The top plate of a column's foot is open for design. It closes the front 308 mm of a box 460 mm wide and carries the column.

From the front edge (x = 0) and the middle (y = 0): an 80 x 80 x 6 square post stands on it, centred at x = 150, y = 0. Two 12 mm cross walls support it from below, starting at x = 105 and x = 183; side walls support its edges. The column's rear skin stands at x = 303 to 305.

A belt 32 mm wide in x rises through it in two strands, at y = -5 and y = 95, both at x = 150. A switch cable comes down at x = 236, y = -114, through an M12 x 1.5 gland. Warm air from a 400 W resistor must rise between post and rear skin, through at least 110 cm².

The post brings 3.5 kN down and 300 N m forward. 200 a year.

The post's front and rear walls, at x = 110 to 116 and 184 to 190, stand directly over the two cross walls. The 300 N m becomes a couple of 300 / 0.074 = 4.1 kN that goes straight into them, down at the front and up at the rear. The plate ties the parts together and hardly bends, so 8 mm of S235 is enough and also holds the gland's thread.

Each belt strand has its own 50 x 24 mm window, with 9 mm free at each edge of the belt. One lies inside the post's footprint, so that strand climbs within the tube.

Behind the post a 70 x 190 mm opening with 15 mm corners gives about 131 cm² for the air and turns the column into a chimney. The gland's hole lies just beside it.

All openings are laser-cut in one pass, and only the gland's hole is tapped. The outer top edges are broken by 0.4 mm, and the plate is powder-coated after welding.

The part in build123d (millimetres):

```python
"""Foot roof. Its flue makes the column a chimney: air enters by louvres in the foot's end covers, cools the motor and the resistor in the foot, and leaves by the long slots on both sides of the column's front panel."""

from build123d import *

Z = Vector(0, 0, 1)
STANDING = (Align.CENTER, Align.CENTER, Align.MIN)
HEAVY_SHEET = 3
THICK_PLATE = 8
EDGE_BREAK = 0.4  # on the cut edges that a hand meets, where a piece is too large to tumble
WHEEL_D = 100
FOOT_W = 460
FOOT_WALL = 5
FLUE, FLUE_X = (70, 190), 257
GLAND_AT = (236, -114)
COLUMN_REAR = 305
POST_X = 150
BELT_WINDOW = (50, 24)
Z_BELT_Y = 45


def level(z):
    """Sketch plane (x, y) that faces up."""
    return Plane.XY.offset(z)


def grid(u_span, v_span, u=0, v=0):
    """The corners of a hole pattern about (u, v); a span of 0 gives a pair."""
    return [(u + a, v + b) for a in sorted({-u_span / 2, u_span / 2}) for b in sorted({-v_span / 2, v_span / 2})]


def outline(*corners):
    """A face through corners (u, v) or (u, v, radius)."""
    face = Face(Wire.make_polygon([corner[:2] for corner in corners]))
    for u, v, radius in (corner for corner in corners if len(corner) == 3 and corner[2]):
        face = face.fillet_2d(radius, [face.vertices().sort_by_distance((u, v, 0))[0]])
    return face


def symmetric(*corners):
    """An outline from its half above the u axis."""
    return outline(*corners, *[(u, -v, *radius) for u, v, *radius in reversed(corners)])


def cut_edges(sheet, outward):
    """The rim of the sheet's side that faces outward, followed round its bends."""
    faces = sheet.faces()
    side, rim = [max(faces, key=lambda face: face.area * face.normal_at().dot(outward))], ShapeList()
    for face in side:
        for edge in face.outer_wire().edges():
            beside = next(other for other in faces if other != face and edge in other.edges())
            if beside.normal_at(edge @ 0.5).get_angle(face.normal_at(edge @ 0.5)) > 45:
                rim.append(edge)
            elif beside not in side:
                side.append(beside)
    return rim


def bosses(plane, diameter, height, *spots, mode=Mode.ADD):
    """Round bosses that stand on a plane."""
    with Locations(*[plane.location * Pos(*spot) for spot in spots or [(0, 0)]]):
        Cylinder(diameter / 2, height, align=STANDING, mode=mode)


def holes(plane, diameter, depth, *spots):
    """Holes from a plane, along its normal."""
    bosses(plane, diameter, depth, *spots, mode=Mode.SUBTRACT)


ROOF_END = COLUMN_REAR + HEAVY_SHEET

with BuildPart() as roof:
    with BuildSketch():
        add(symmetric((0, FOOT_W / 2, 2 * FOOT_WALL), (ROOF_END, FOOT_W / 2)))
        with Locations(*grid(0, WHEEL_D, POST_X, Z_BELT_Y)):
            RectangleRounded(*BELT_WINDOW, 5, mode=Mode.SUBTRACT)  # one strand rises inside the post, one beside it
        with Locations((FLUE_X, 0)):
            RectangleRounded(*FLUE, 15, mode=Mode.SUBTRACT)
    extrude(amount=THICK_PLATE)
    chamfer(cut_edges(roof, Z), EDGE_BREAK)
    holes(level(0), 12, THICK_PLATE, GLAND_AT)

result = roof.part
```
